Design the cover behind the right output gear of a pool cleaner. It keeps shaft, pin and bush in the housing and guards the gear's front. The fitter must see those parts through it.

Origin: output shaft axis at the housing wall; back, up, out in mm.
- Shaft 8 mm, 8.5 mm over a knurl that must pass through the cover. Seal boss 20 mm across, out to 8.7, with a 16 mm seal to keep in. Clip 12 mm across, 9.1 to 9.8. Gear hub from 12.0.
- Gear 61.2 mm across, 4.8 to 14.8 out, with a 42 mm recess 7.5 deep facing you.
- Pin head 6 mm, on an 8 mm boss, at (39, 0), out to 3.3.
- Bush flange 9.5 mm, on a 10.8 mm boss 0.7 high, at (17.7, 31), out to 1.8.
- Bosses for 2.9 mm screws, 10 mm across, 7 high, at (−26.1, 32.4) and (57, −4.1).
- Rollers below reach up to −22.

Spur gears, so no steady thrust. Chlorinated water, sun. 20,000 yearly.

Seeing the parts calls for a clear plastic, and the domes and ears call for a moulding: copolyester, in a UV-stabilised grade for the sun, from a polished tool.

The body is a shallow dish of 44 mm radius with 2 mm walls. Only beside the bush's boss does the rim thin to 0.6 mm, over a height of 1.8 mm; it carries no load there. It is cut off straight 18 mm below the shaft, which leaves 4 mm to the rollers. A 24 mm dome fits over the seal boss and into the gear's recess. Its floor stands 0.3 mm outside the clip, so the clip holds the shaft in. A 9.2 mm hole in that floor lets the knurl through. A step inside the dome, 0.1 mm off the seal, laps 1.3 mm over the seal's edge and keeps it in. A small dome stops the pin head after 0.2 mm, and the dish's floor stops the bush flange after 0.2 mm.

Two ears rise to the screw bosses, with wells round the screw heads. In front, a stretch of the rim stands out to 17 mm, past the gear's outer face, with about 2.4 mm to the tooth tips. Two shorter stretches stand beside the ears, and a pointed tab rises at the top.

CAD program (FreeCAD, mm):

```python
"""Right gear cover. Clear; it keeps the output shaft, its seal, the pin (LAY) and the bush (CAM) in, and guards the gear.

Drawn in its place on the cleaner: x out, y back, z up. The brief's origin lies at x 58, y -73, z 113.
"""

import math
import FreeCAD as App
import Part
from FreeCAD import Vector


def polar(r, angle, centre=(0, 0)):
    return centre[0] + r * math.cos(math.radians(angle)), centre[1] + r * math.sin(math.radians(angle))


def bearing_of(a, b):
    """Direction from point a to point b, in degrees."""
    return math.degrees(math.atan2(b[1] - a[1], b[0] - a[0]))


THIN = 2
SHOW_DRAFT = math.tan(math.radians(1))
LEAD = 0.4
SMALL_CLEAR = 3.3
BUSH_FLANGE = 1.5
OUTPUT = (-73, 113)
OUTPUT_HUB_X = 70
LAY_TO_OUTPUT, LAY_TO_CAM, CAM_BEARING = 39, 37.6, 124.5
LAY = polar(LAY_TO_OUTPUT, 0, OUTPUT)
CAM = polar(LAY_TO_CAM, CAM_BEARING, LAY)
LAY_PIN_X = 25.3
LAY_PIN_LENGTH = 35
LAY_HEAD = 1
LAY_HEAD_X = LAY_PIN_X + LAY_PIN_LENGTH
LAY_BOSS_D = 8
CAM_BOSS_D = 10.8
OUTPUT_KNURL_D = 8.5
CLIP_X = 67.1
CLIP_D = 12
CLIP = 0.7
OUTPUT_BUSH_X = 58.2
SEAL_WIDTH = 7
SEAL_BOSS_D, SEAL_BOSS_X = 20, OUTPUT_BUSH_X + BUSH_FLANGE + SEAL_WIDTH
COVER, COVER_R, COVER_X, COVER_BOTTOM = (-66, 108), 44, 60, 95
TAB, TAB_R = [(-75, 149), (-60, 149), (-67.5, 164.5)], 2.5
COVER_EARS, EAR_X, EAR_END, EAR_D, EAR_LEG, GUARD_END = [polar(50, a, COVER) for a in (131.5, 1)], 65, 71, 13, 8.6, 75


def figure(x, points):
    """A closed wire square to the shaft, at x. A point is (y, z) or (y, z, a point on the arc that leads to it)."""
    edges = []
    for before, point in zip([points[-1], *points], points):
        p, q = Vector(x, *before[:2]), Vector(x, *point[:2])
        if len(point) > 2:
            edges.append(Part.Arc(p, Vector(x, *point[2]), q).toShape())
        else:
            edges.append(Part.LineSegment(p, q).toShape())
    return Part.Wire(edges)


def prism(x, points, length):
    return Part.Face(figure(x, points)).extrude(Vector(length, 0, 0))


def lathe(place, *ends):
    """A cylinder or cone along the shaft between two (x, radius) ends. Its seam faces the middle of the cover."""
    (x1, r1), (x2, r2) = sorted(ends)
    base, axis = Vector(x1, *place), Vector(1, 0, 0)
    if r1 == r2:
        solid = Part.makeCylinder(r1, x2 - x1, base, axis)
    else:
        solid = Part.makeCone(r1, r2, x2 - x1, base, axis)
    solid.rotate(base, axis, bearing_of(place, COVER) - 90)
    return solid


def post(x, place, d, length, draft):
    """A round boss that stands on the plane at x and is d across at its tip."""
    return lathe(place, (x, d / 2 + draft * length), (x + length, d / 2))


def hole(x, place, d, depth, draft=0, lead=LEAD, side=1):
    """A cored hole into the face at x, d across at its mouth, with a lead-in. The face looks outward, or with side -1 toward the housing."""
    neck, end = (x - side * lead, d / 2), (x - side * depth, d / 2 - draft * depth)
    core = lathe(place, neck, end)
    if lead:
        core = core.fuse(lathe(place, (x, d / 2 + lead), neck))
    return core


def cover_outline(t):
    r, low = COVER_R - t, COVER_BOTTOM + t
    half = math.sqrt(r * r - (COVER[1] - low) ** 2)
    return [(COVER[0] + half, low), (COVER[0] - half, low, polar(r, 90, COVER))]


def guard(first, last, end):
    """A stretch of the cover's rim that stands out beside the output gear."""
    ends = []
    for x, t in ((COVER_X + THIN, 0), (end, 0.25)):
        outer, inner = ([polar(r, a, COVER) for a in (first + 3 * t, (first + last) / 2, last - 3 * t)]
                        for r in (COVER_R - 0.1 - t, COVER_R - 2.4 + t))
        ends.append(figure(x, [outer[0], (*outer[2], outer[1]), inner[2], (*inner[0], inner[1])]))
    return Part.makeLoft(ends, True, True)


def ear_leg(place):
    bearing = bearing_of(COVER, place)
    outward, across = Vector(0, *polar(1, bearing)), Vector(0, *polar(1, bearing - 90))
    start = Vector(0, *place) - across * (EAR_LEG / 2)
    outline = [(OUTPUT_BUSH_X, 7.5), (OUTPUT_BUSH_X, 5.7), (EAR_X, 5.6), (EAR_X, 4), (EAR_X + THIN, 4), (EAR_X + THIN, 7.5)]
    points = [start + Vector(x, 0, 0) - outward * inset for x, inset in outline]
    return Part.Face(Part.makePolygon(points + points[:1])).extrude(across * EAR_LEG)


face = COVER_X + THIN
part = Part.makeLoft([figure(OUTPUT_BUSH_X, cover_outline(0)), figure(face, cover_outline(0.1))], True, True)
part = part.cut(prism(OUTPUT_BUSH_X, cover_outline(THIN), COVER_X - OUTPUT_BUSH_X))

tab = prism(COVER_X, TAB, THIN)
tab = tab.makeFillet(TAB_R, [e for e in tab.Edges if e.BoundBox.ZMin > 164])
part = part.fuse(tab).removeSplitter()

for stretch in (guard(143, 184, GUARD_END), guard(-16, 9, EAR_END), guard(125, 138, EAR_X + THIN)):
    part = part.fuse(stretch).removeSplitter()

for place in COVER_EARS:
    part = part.fuse(ear_leg(place)).removeSplitter()
    part = part.fuse(post(EAR_X, place, EAR_D, EAR_END - EAR_X, SHOW_DRAFT)).removeSplitter()
    part = part.cut(hole(EAR_END, place, 8.6, EAR_END - EAR_X - THIN, SHOW_DRAFT))
    part = part.cut(hole(EAR_X + THIN, place, SMALL_CLEAR, THIN, 0, 0))

part = part.fuse(post(face, OUTPUT, SEAL_BOSS_D + 4, OUTPUT_HUB_X - 0.2 - face, SHOW_DRAFT)).removeSplitter()
part = part.cut(hole(COVER_X, OUTPUT, SEAL_BOSS_D + 0.6, SEAL_BOSS_X + 0.1 - COVER_X, SHOW_DRAFT, side=-1))
part = part.cut(hole(COVER_X, OUTPUT, CLIP_D + 1.4, CLIP_X + CLIP + 0.3 - COVER_X, 0, 0, side=-1))
part = part.cut(hole(COVER_X, OUTPUT, OUTPUT_KNURL_D + 0.7, OUTPUT_HUB_X - COVER_X, 0, 0, side=-1))
part = part.cut(hole(OUTPUT_BUSH_X, CAM, CAM_BOSS_D + 0.9, COVER_X - OUTPUT_BUSH_X, 0, 0, side=-1))

dome = LAY_HEAD_X + LAY_HEAD + 0.2 - COVER_X
part = part.fuse(post(face, LAY, LAY_BOSS_D + 4, dome, SHOW_DRAFT)).removeSplitter()
part = part.cut(hole(COVER_X, LAY, LAY_BOSS_D + 0.6, dome, 0, 0.3, side=-1))

result = part.removeSplitter()
Part.show(result)
```
